- Holds a vertical thruster beside the hull of an underwater vehicle, one on each side.
- Datum: the middle of a side block on the hull; x forward, y up from the hull's axis.
- The block's flat outer face runs from x = −22 to 22 and y = −22 to 25. It has tapped M4 holes at x = ±15, y = 8 and 19.
- The block's own fixing screws, at x = ±13, y = −15, must stay free, with 8 mm counterbores.
- A 4 mm tie rod runs forward from the block at y = 0, 2.5 mm inboard of the block's outer face. Its nut, 1 mm inboard of that face, ends at x = 24.
- The thruster has a flat 22 mm square pad centred at x = 34, y = 9, with M3 threads on a 14 mm square. Its vertical axis is 37 mm outboard of the pad face, and its body is 68 mm across.
- Thrust is 15 N up or down along that axis.
- The thruster must come off with its mount from outside, by hex key.
- Four a year; immersed in fresh or salt water.

Pad and block have parallel faces, one plate's thickness apart, so a flat plate joins them with no bend. It is laser-cut from 4 mm 5052-H32 sheet, 68 mm long and 28 mm high.

The thruster's body covers everything from x = 0 forward. Both M4 screws therefore go in the aft pair of block holes, at x = −15, where a key reaches them. The lower edge stops at y = −3, clear of the block's own screws, so the block stays on when the thruster comes off.

The thruster's four M3 screws go in from the hull side, before the mount is fitted. They have button heads, 1.65 mm high, which clear the tie rod by 0.85 mm; cap heads, 3 mm high, would hit it.

Thrust acts 39 mm from the plate's middle and twists it where it leaves the block: 15 × 39 / (0.3 × 28 × 4²) = 4.4 MPa, far below yield.

The 3.4 mm holes are narrower than the sheet is thick, so the holes are drilled in a jig. With no countersinks the plate works either way round, and one shape serves port and starboard. It is anodised black.

The part in FreeCAD (millimetres):

```python
"""Heave mount. Carries a heave thruster forward of the side block."""

import FreeCAD as App
import Part
from FreeCAD import Vector

HEIGHT = 180  # of the vehicle's frame; the hull's axis is halfway up
BASE_Z = 190  # the frame's underside, in the vehicle's own coordinates
RING_Y = -25
SIDES = (-1, 1)
CLEAR = {3: 3.4, 4: 4.5}  # clearance holes
HULL_Z = BASE_Z + HEIGHT / 2
BLOCK_L = 44
BLOCK_HIGH = 25
BLOCK_MOUNT_X, BLOCK_MOUNT_UPS = 15, (8, 19)  # the heave mount's screws stand aft of the thruster's body; the block is tapped for either side
PAD_W = 22
PAD_Z = 13
PAD_PITCH = 14
MOUNT_T = 4
MOUNT_CORNER = 3
HEAVE_Y = 9
HEAVE_Z = HULL_Z - 4


def bores(d, depth, places):
    """Holes that go down from each place."""
    return [Part.makeCylinder(d / 2, depth, Vector(*p), Vector(0, 0, -1)) for p in places]


PAD_HOLES = [(a * PAD_PITCH / 2, b * PAD_PITCH / 2) for a in SIDES for b in SIDES]
HEAVE_PAD = (HEAVE_Y - RING_Y, HEAVE_Z + PAD_Z - HULL_Z)
HEAVE_PAD_HOLES = [(HEAVE_PAD[0] + x, HEAVE_PAD[1] + y) for x, y in PAD_HOLES]
HEAVE_BLOCK_HOLES = [(-BLOCK_MOUNT_X, up) for up in BLOCK_MOUNT_UPS]


def heave_mount_outline():
    """x forward from the side block's middle, y up from the hull's axis."""
    fore, low = HEAVE_PAD[0] + PAD_W / 2 + 1, HEAVE_PAD[1] - PAD_W / 2 - 1
    aft, high = -BLOCK_L / 2, BLOCK_HIGH
    r = MOUNT_CORNER
    up = Vector(0, 0, 1)
    edges = [
        Part.makeLine(Vector(aft + r, low, 0), Vector(fore - r, low, 0)),
        Part.makeCircle(r, Vector(fore - r, low + r, 0), up, 270, 360),
        Part.makeLine(Vector(fore, low + r, 0), Vector(fore, high - r, 0)),
        Part.makeCircle(r, Vector(fore - r, high - r, 0), up, 0, 90),
        Part.makeLine(Vector(fore - r, high, 0), Vector(aft + r, high, 0)),
        Part.makeCircle(r, Vector(aft + r, high - r, 0), up, 90, 180),
        Part.makeLine(Vector(aft, high - r, 0), Vector(aft, low + r, 0)),
        Part.makeCircle(r, Vector(aft + r, low + r, 0), up, 180, 270),
    ]
    return Part.Face(Part.Wire(edges))


outline = heave_mount_outline()
mount = outline.extrude(Vector(0, 0, MOUNT_T))
mount = mount.cut(bores(CLEAR[3], MOUNT_T, [(x, y, MOUNT_T) for x, y in HEAVE_PAD_HOLES]))
mount = mount.cut(bores(CLEAR[4], MOUNT_T, [(x, y, MOUNT_T) for x, y in HEAVE_BLOCK_HOLES]))

result = mount
Part.show(result)
```
